A tension spring draws two parallel robot rods together. Each of its hooks pulls on a link that straddles one rod; design that link.

- Datum: the line through two pivots on either side of the rod, square to the rod's axis.
- Pivots: fixed plastic necks 9.8 across, with 12 mm heads outside. The link's bearing points are centred 13 mm to each side of the rod's axis, with 5 mm of room along the neck, from 9.5 to 14.5 mm off that axis.
- Rod: 19 across; the link must pass it freely.
- Spring: hooks of 2.4 mm wire, 54.3 mm between the middles of their wires as fitted, centred between rods 100 mm apart.
- Pull: 80 N, constant, while the link swings 42° each way.
- The fitter unhooks the spring by hand; the link itself must stay on its pivots.
- Wiped down, over wrapped food. 3600 a year.

The spring's length leaves (100 - 54.3) / 2 = 22.8 mm from the pivots' line to the hook. One bent wire spans that, with an eye at each end and a nose for the hook.

Each leg carries 40 N at 13 mm from the middle, so the nose sees 520 Nmm. In 2.5 mm wire that is about 340 MPa, before the rise in the tight bend. Soft stainless would bend there and let the legs close in on the rod, so the wire is hard-drawn.

The eyes are 10 mm inside and wrap 250°. Their opening, 6.7 mm between the wire's end and the leg, is narrower than the 9.8 mm neck, so they can't slip off sideways. The legs stand 11.75 mm from the rod's axis and clear it by 2.25 mm. They run 9 mm straight, then close in at 38° to the nose.

The legs leave the eyes at the top, so they dip by 12°. That brings the nose back to within about 1 mm of the pivots' height, and the pull hardly tips the link. Tumbling smooths the cut ends.

The model, in CadQuery:

```python
"""Stirrup."""

import math
import cadquery as cq

WIRE_D, EYE_R, EYE_WRAP, LEG_Y, LEG_L, STIRRUP_BEND, STIRRUP_SPLAY, STIRRUP_DIP = 2.5, 6.25, 250, 13, 9, 4, 38, 12


def stirrup_path():
    """The wire from one eye over the apex to the other: x from the pivots' line toward the spring, y along that line."""
    dip, splay, wrap = math.radians(STIRRUP_DIP), math.radians(STIRRUP_SPLAY), math.radians(EYE_WRAP)
    out, up = cq.Vector(math.cos(dip), 0, -math.sin(dip)), cq.Vector(math.sin(dip), 0, math.cos(dip))

    def knee(a):
        return LEG_L + STIRRUP_BEND * math.sin(a), LEG_Y - STIRRUP_BEND * (1 - math.cos(a))

    def at(x, y, side=1):
        return up * EYE_R + out * x + cq.Vector(0, side * y, 0)

    def eye(a, side):
        return up * (EYE_R * math.cos(a)) - out * (EYE_R * math.sin(a)) + cq.Vector(0, side * LEG_Y, 0)

    slant = (knee(splay)[1] - STIRRUP_BEND * math.cos(splay)) / math.sin(splay)
    nose = (knee(splay)[0] + slant * math.cos(splay), knee(splay)[1] - slant * math.sin(splay))
    apex = at(nose[0] + STIRRUP_BEND * (1 - math.sin(splay)), 0)
    arc, line = cq.Edge.makeThreePointArc, cq.Edge.makeLine
    return cq.Wire.assembleEdges([
        arc(eye(wrap, 1), eye(wrap / 2, 1), eye(0, 1)),
        line(eye(0, 1), at(LEG_L, LEG_Y)),
        arc(at(*knee(0)), at(*knee(splay / 2)), at(*knee(splay))),
        line(at(*knee(splay)), at(*nose)),
        arc(at(*nose), apex, at(*nose, -1)),
        line(at(*nose, -1), at(*knee(splay), -1)),
        arc(at(*knee(splay), -1), at(*knee(splay / 2), -1), at(*knee(0), -1)),
        line(at(LEG_L, LEG_Y, -1), eye(0, -1)),
        arc(eye(0, -1), eye(wrap / 2, -1), eye(wrap, -1)),
    ])


STIRRUP_WIRE = stirrup_path()

stirrup = (
    cq.Workplane(cq.Plane(origin=STIRRUP_WIRE.positionAt(0), normal=STIRRUP_WIRE.tangentAt(0)))
    .circle(WIRE_D / 2)
    .sweep(cq.Workplane(obj=STIRRUP_WIRE), transition="transformed")
)

result = stirrup
```
